We make 6,000 motors a year of IEC frame 80, and each needs a shaft that takes 3.75 N m from the rotor to a 19.03 mm keyed socket at 1,400 rpm, in either direction, and drives a fan at its other end. All stations count from the driving tip: the standard end is 19 mm across and 40 mm long with a 6 x 6 x 28 mm key from 6 to 34 mm, 20 x 35 mm lip seals against dust and hose water run at 41.5 to 48.5 and 229 to 236 mm, and 20 mm ball bearings, 0.01 mm tight, sit at 53 to 67 and 211 to 225 mm and must be stopped on their inner sides. The 2 kg rotor, with a 25 mm bore, sits from 106 to 181 mm and has a 0.3 mm air gap, and the fan, with an 18 mm bore flattened 7.5 mm from the axis, sits from 240 to 264 mm, ahead of a grille at 283.8 mm.

Stress doesn't decide this shaft. Under the keyway 15.5 mm is left, which sees 16 x 3,750 / (π x 15.5³) = 5 MPa, so plain C45 is enough. It is turned, milled for the key and the fan's flat, and ground on the seats and seal tracks.

The diameters fall from the middle toward both ends, so rotor, bearings, seals and fan all slide on from outside. The middle is 25.05 mm, which grips the rotor's 25 mm bore and leaves 2.5 mm shoulders at 67 and 211 mm for the bearings. The rotor's 20 N bends it by roughly 20 x 158³ / (48 x 210,000 x 19,175) = 0.0004 mm, nothing against a 0.3 mm gap.

Each 20.01 mm step serves a bearing and a seal, and starts with a shallow taper that spares the lip. The fan's seat is 18.05 mm, slightly tight, with a flat 7.5 mm from the axis to drive it and a circlip groove at 264 mm to keep it on. The shaft is 268 mm long.

CAD program (CadQuery, mm):

```python
"""Motor shaft."""

from math import dist
import cadquery as cq

MOTOR = 238


K5 = 0.01
P9 = 0.03
TRACK = "seal track"  # such a step has a long, shallow lead-in for the lip
MOTOR_STEPS = [(19, 40), (20 + K5, 27, TRACK), (25.05, 144), (20 + K5, 29, TRACK), (18.05, 28)]  # IEC 80 shaft end 19 j6 x 40
MOTOR_TIP = MOTOR - 40
FAN_FLAT = 7.5
KEYS = {5: (5, 3, 2.3), 6: (6, 3.5, 2.8), 8: (7, 4, 3.3), 10: (8, 5, 3.3)}  # DIN 6885, by width: height, depth in the shaft, in the hub
KEY_SEATS = {"end": (30, 8, 50, 30), 3: (34, 10, 50, 141.5), 2: (20, 6, 28, 96), 1: (15, 5, 16, 50), "motor": (19, 6, 28, 20)}  # shaft, width, length, middle
CLIPS = {18: (1.2, 17, 3.9), 20: (1.2, 19, 4), 30: (1.5, 28.6, 5), 35: (1.5, 33, 5.6),
         47: (1.75, 49.5, 6.4), 72: (2.5, 75, 7.8)}  # DIN 471 and 472: thickness, groove, lug
CLIP_SEATS = {"nose": (35, 78.5), "output": (30, 184), 3: (20, 112.5), "input": (30, 38.5), "fan": (18, 264)}  # size, place on its shaft
FAN_AT = 438


def turned(outline):
    """A closed outline of (radius, z), revolved."""
    return cq.Workplane("XZ").polyline(outline).close().revolve(360, (0, 0, 0), (0, 1, 0))


def stepped(steps):
    """The outline (radius, z) of a stepped shaft, with a lead-in on each outer corner."""
    sizes, points, z = [0, *[step[0] / 2 for step in steps], 0], [], 0
    for i, (d, length, *track) in enumerate(steps, 1):
        for other, end, way in (i - 1, z, 1), (i + 1, z + length, -1):
            rise = sizes[i] - sizes[other]
            foot = sizes[i] - (min(1.5, rise) if track or rise < 0.1 else min(1.5 if d >= 25 and not sizes[other] else 0.5, rise / 4))
            corner = [(r, end + way * (2.2 if track else 1) * (r - foot)) for r in (foot, sizes[i])]
            points += corner[::way] if rise > 0 else [(sizes[i], end)]
        z += length
    return [p for p, before in zip(points, [(0, 0), *points]) if dist(p, before) > 1e-6]


outline = stepped(MOTOR_STEPS)
body = turned([(0, 0), *outline, (0, outline[-1][1])])

d, width, length, middle = KEY_SEATS["motor"]
depth = KEYS[width][1]
keyway = (
    cq.Workplane("YZ", origin=(d / 2 - depth, 0, middle))
    .slot2D(length - P9, width - P9, 90)
    .extrude(depth + 0.1)
)

size, z = CLIP_SEATS["fan"]
thickness, groove, _ = CLIPS[size]
top = z + thickness + 0.1
clip_groove = turned([(groove / 2, z), (size, z), (size, top), (groove / 2, top)])

fan_flat = (
    cq.Workplane("XY", origin=(FAN_FLAT, 0, FAN_AT - MOTOR_TIP))
    .box(15 - FAN_FLAT, 20, 60, centered=(False, True, False))
)

result = body.cut(keyway).cut(clip_groove).cut(fan_flat)
```
